Wanted: a support for the lidar scanner in the nose of a mobile robot, 300 a year.

All sizes count from the centre of an opening in the 6 mm chassis plate, on the plate's underside. The opening is 146 mm across the robot and 84 along it. The scanner's base must sit 126 above the datum, level and square. It weighs 250 g, has a round body of 72 mm and a base of 100 × 52, with four M4 fixing holes at 88 × 40. Its sockets reach 40 behind the centre.

The finished lower body closes over the scanner from above, so scanner and support must go in and come out together from below. Cooling air for the robot enters by the same opening; don't block it. The plate has four M4 threads at 166 × 36. Caster plates begin 99 to either side of the centre. The air is indoor air, with floor dust.

Since everything leaves downward, the feet have to lie under the plate and the rest has to pass its opening. That gives a hat section: a top, two legs and two outward feet, from one strip of 2 mm S235 with four bends, zinc plated.

The hat is 140 mm wide and 60 deep. In the 146 × 84 opening that leaves 3 at each leg, and 12 in front and behind for air. The hat is also open at both ends, so air passes under the scanner.

It is 128 high over all: 126 from the feet's upper faces to the seat, plus the feet's own 2 mm. Each foot reaches 22 beyond its leg, to 92 from the centre, and so clears the caster plates by 7. Holes of 5.5 mm at 166 × 36 take the M4 screws with some play for alignment.

The top has four 5.4 mm holes for clinch nuts at 88 × 40. The scanner is screwed down on the bench, and no loose nut is needed.

The model, in build123d:

```python
"""Lidar bracket. Its feet lie under the chassis, so the lidar comes out downward.
z = 0 is the scanner's seat; the plate's underside, the brief's datum, lies at z = -126."""

from build123d import *

GAUGE = 2  # thickness of the strip
CHASSIS_Z = 100
LIDAR_Z, LIDAR_SCREWS, LIDAR_BRACKET, LIDAR_BRACKET_SCREWS = 226, (88, 40), (140, 60, 22), (166, 36)
CLINCH = {4: (5.4, 7.9, 2), 6: (8.7, 11, 4)}  # hole, body, height
SIDES = (1, -1)


def grid(pitch, centre=(0, 0)):
    return [(centre[0] + i * pitch[0] / 2, centre[1] + j * pitch[1] / 2) for i in SIDES for j in SIDES]


def mirrored(points):
    """One half of a line, carried on round its other half."""
    return [*points, *((-x, y) for x, y in reversed(points))]


def folded(plane, points, thick, radius=None):
    """Section of a folded strip. The points are the corners of one face, and the metal lies to their left."""
    radius, corners = radius or thick, [Vector(*p) for p in points]
    normals = [Vector(a.Y - b.Y, b.X - a.X).normalized() for a, b in zip(corners, corners[1:])]
    pairs = list(zip([normals[0], *normals], [*normals, normals[-1]]))
    backs = [p + (m + n) * (thick / (1 + m.dot(n))) for p, (m, n) in zip(corners, pairs)]
    with BuildSketch(plane) as section:
        with BuildLine():
            Polyline(*corners, *reversed(backs), close=True)
        make_face()
        for corner, back, (m, n) in list(zip(corners, backs, pairs))[1:-1]:
            outer, inner = (corner, back) if m.cross(n).Z > 0 else (back, corner)
            fillet(section.vertices().sort_by_distance(inner)[0], radius)
            fillet(section.vertices().sort_by_distance(outer)[0], radius + thick)
    return section.sketch


def holes(points, diameter, plane=Plane.XY):
    with BuildSketch(plane) as pattern:
        with Locations(*points):
            Circle(diameter / 2)
    return pattern.sketch


(span, depth, toe), height = LIDAR_BRACKET, LIDAR_Z - CHASSIS_Z + GAUGE
leg = span / 2 - GAUGE
with BuildPart() as bracket:
    extrude(folded(Plane.XZ, mirrored([(-span / 2 - toe, -height), (-leg, -height), (-leg, -GAUGE)]), GAUGE), amount=depth / 2, both=True)
    for points, diameter in ((grid(LIDAR_SCREWS), CLINCH[4][0]), (grid(LIDAR_BRACKET_SCREWS), 5.5)):
        extrude(holes(points, diameter), amount=-height, mode=Mode.SUBTRACT)

result = bracket.part
```
